At the middle of a 2768.6 mm banner bar, two tubes butt end to end and have to act as one, yet come apart by hand after each show. Taking the seam as 0, each tube has a bore of 19.5 mm to a depth of 67 mm and 19.05 mm beyond; its outside is 25.4 mm. An M6 x 16 button head screw enters each tube from below, 50.8 mm from the seam. When a hand presses the middle of the bar with 100 N, the joint must pass on a moment of 69 Nm. It is used indoors, and 100 are made yearly.

This is a plain pin of 6061-T6 bar, hidden in the tubes. Its diameter is 19.3 mm, 0.2 mm under the bores, so that it slides in by hand but lets the bar kink very little. The screws pull it against the lower walls, in the plane of the load, and take up that play.

It reaches 76.2 mm into each tube. The last 12 mm at both ends taper to 14.3 mm, which helps to start the tube and clears the narrower bore beyond 67 mm.

The pin is solid. At the seam it carries the whole moment: 69,200 / 706 mm³ = 98 MPa, well under yield. An M6 hole is tapped right across it, 50.8 mm each side of the seam, and gives the screw about 13 mm of thread. Each half is turned in its own set-up, then both holes are drilled and tapped.

CAD program (CadQuery, mm):

```python
"""Connector."""

import cadquery as cq

INCH = 25.4
CHORD_D = INCH
SPIGOT_IN = 3 * INCH  # into each tube
TAPER_L, TAPER_IN = 12, 2.5  # the tip of a nose
SCREW_AT = 2 * INCH  # from the seam
SCREW_D = 6
BRACE_NOSE_D = 19.3


def nose(d):
    """The pin that slides into a tube, from the seam at z = 0: a tapered tip and a tapped cross hole."""
    pin = (
        cq.Workplane("XZ")
        .polyline(
            [
                (0, 0),
                (d / 2, 0),
                (d / 2, SPIGOT_IN - TAPER_L),
                (d / 2 - TAPER_IN, SPIGOT_IN),
                (0, SPIGOT_IN),
            ]
        )
        .close()
        .revolve(360, (0, 0, 0), (0, 1, 0))
    )
    screw = (
        cq.Workplane("YZ", origin=(0, 0, SCREW_AT))
        .circle(SCREW_D / 2)
        .extrude(CHORD_D / 2, both=True)
    )
    return pin.cut(screw)


result = nose(BRACE_NOSE_D).mirror("XY", union=True)
```
